Floor of the working chamber in a bench DNA extractor. It keeps spilt liquid off the heaters' wiring below. x from the middle, y from the housing's front, in mm.
- Chamber walls: x ±167, y 16 and 148. A silicone U profile for 1.5 mm sheet seals the edge; its web is 1.8 thick and is to be squeezed by 0.3.
- Eight heater strips, 8 x 74 with corner radius 2.2, stand up through the floor at x ±20.5, ±65.5, ±74.5 and ±119.5, y 84. They move up and down by 0.5 and must not touch it.
- Silicone gaskets are bonded round the strips, singly or in pairs, and reach 4 beyond them.
- A plate locator on top and six 10 mm spacers below share M3 screws at x 0 and ±140.5, y 34.5 and 125.
- Wiped with 70% ethanol, irradiated with UVC; strips at 105 °C.
- 300 a year.

Liquid, ethanol, ultraviolet light and strips at 105 °C all meet at this floor, so it is 304 sheet without a coating. The edge profile sets the thickness at 1.5 mm. The part is flat, and a laser cuts it in one pass, which suits 300 a year.

It measures 331 x 129 mm. That leaves 1.5 mm to each wall, and the profile's 1.8 mm web fills this with the 0.3 mm squeeze asked for.

Each opening is 0.5 mm larger than its strip all round, so the strips slide freely and lose no heat by touching the steel. The two strips in the middle of each plate stand 9 mm apart. Separate openings, each 9 mm wide, would leave no metal between them, so such a pair shares one opening of 18 x 75 mm. Round every opening the steel is flat, and the gasket's foot is bonded to it over a width of 1.3 mm. Apart from the openings there are only six 3.4 mm screw holes, all covered by the locator.

The model, in FreeCAD:

```python
"""Deck."""

import math

import FreeCAD as App
import Part
from FreeCAD import Vector

WALL = 4
RECESS_Y = (12, 21)
LINER, BACK, DECK, DECK_T, DECK_GAP = 167, 148, 102, 1.5, 1.5
NEST_X = (-70, 70)
NEST_Y = 84
PITCH = 9
HEATED = [x + (column - 6.5) * PITCH for x in NEST_X for column in (1, 6, 7, 12)]
BANKS = [(1,), (2, 3), (4,), (5,), (6, 7), (8,)]  # the strips that share a gasket
STRIP_W = 8
STRIP_L = 74
STRIP_R = 2.2
POSTS = [(x, y) for x in (-140.5, 0, 140.5) for y in (34.5, 125)]
GASKETS = [Vector(sum(HEATED[k - 1] for k in bank) / len(bank), NEST_Y, 0) for bank in BANKS]
CLEARANCE = 3.4


def rounded(us, vs, radius):
    (u0, u1), (v0, v1) = us, vs
    r = radius
    k = r * (1 - math.sqrt(0.5))
    curves = [
        Part.LineSegment(Vector(u0 + r, v0, 0), Vector(u1 - r, v0, 0)),
        Part.Arc(Vector(u1 - r, v0, 0), Vector(u1 - k, v0 + k, 0), Vector(u1, v0 + r, 0)),
        Part.LineSegment(Vector(u1, v0 + r, 0), Vector(u1, v1 - r, 0)),
        Part.Arc(Vector(u1, v1 - r, 0), Vector(u1 - k, v1 - k, 0), Vector(u1 - r, v1, 0)),
        Part.LineSegment(Vector(u1 - r, v1, 0), Vector(u0 + r, v1, 0)),
        Part.Arc(Vector(u0 + r, v1, 0), Vector(u0 + k, v1 - k, 0), Vector(u0, v1 - r, 0)),
        Part.LineSegment(Vector(u0, v1 - r, 0), Vector(u0, v0 + r, 0)),
        Part.Arc(Vector(u0, v0 + r, 0), Vector(u0 + k, v0 + k, 0), Vector(u0 + r, v0, 0)),
    ]
    return Part.Face(Part.Wire([curve.toShape() for curve in curves]))


def prism(face, span):
    return face.translated(Vector(0, 0, span[0])).extrude(Vector(0, 0, span[1] - span[0]))


def chamber_plan(inset, radius):
    return rounded((inset - LINER, LINER - inset), (RECESS_Y[0] + WALL + inset, BACK - inset), radius)


def bank_plan(count, grow=0):
    """The outline round so many strips side by side."""
    half_w, half_l = (STRIP_W + (count - 1) * PITCH) / 2 + grow, STRIP_L / 2 + grow
    return rounded((-half_w, half_w), (-half_l, half_l), STRIP_R + grow)


deck = prism(chamber_plan(DECK_GAP, 1), (DECK - DECK_T, DECK))
for place, bank in zip(GASKETS, BANKS):
    deck = deck.cut(prism(bank_plan(len(bank), 0.5).translated(place), (DECK - DECK_T, DECK)))
for x, y in POSTS:
    deck = deck.cut(Part.makeCylinder(CLEARANCE / 2, DECK_T, Vector(x, y, DECK - DECK_T)))

result = deck
Part.show(result)
```
